- Holds a rope sheave at its distance from a sheet steel wall, on a fixed M6 axle bolt.
- Datum: the wall's face. The rope runs 33 mm from it.
- The sheave turns on a 626 ball bearing (6 x 19 x 6 mm) centred on the rope. The spacer must touch only the bearing's inner ring, about 10 mm in outside diameter.
- The sheave is 8 mm wide, with a 16 mm hole on the wall side. The bearing is pressed in from the other side, so the sheave could creep towards the wall and off its bearing; this must be prevented.
- Rope pull on the sheave: 81 N, square to the axle.
- Dry, indoors. 1200 a year.

The bearing's near face is 33 - 3 = 30 mm from the wall, so the spacer is 30 mm long. It is turned from bar in free-cutting steel and zinc plated: a plain round part with one step and a 6.4 mm bore for the M6 bolt.

The last 2 mm is a nose of 10 mm diameter, which passes through the sheave's 16 mm hole and meets only the inner ring. Behind it the body is 20 mm. That shoulder stands 1 mm from the sheave's side, so it doesn't rub, but it is wider than the hole. If the press fit creeps, the sheave moves 1 mm and stops, still on its bearing.

The wide body also steadies the axle. The rope brings 81 x 33 = 2.7 N m to the wall, and a 20 mm face stays closed under it with about 1 kN of bolt tension, which an M6 bolt gives easily.

The model, in OpenSCAD:

```openscad
// Sheave spacer.

$fn = 96;

WIDTH = 1460;
POST_W = 85;
INNER = WIDTH / 2 - POST_W;
ROPE_X = 612;
BEARING_W = 6;
SPACER_D = 20;
SPACER_BORE = 6.4;
SPACER_NOSE = [10, 2];  // diameter, length
SPACER_L = INNER - ROPE_X - BEARING_W / 2;
eps = 0.01;

// its shoulder keeps the sheave on its bearing
module spacer() {
    difference() {
        union() {
            cylinder(d = SPACER_D, h = SPACER_L - SPACER_NOSE[1]);
            cylinder(d = SPACER_NOSE[0], h = SPACER_L);
        }
        translate([0, 0, -eps])
            cylinder(d = SPACER_BORE, h = SPACER_L + 2 * eps);
    }
}

spacer();
```
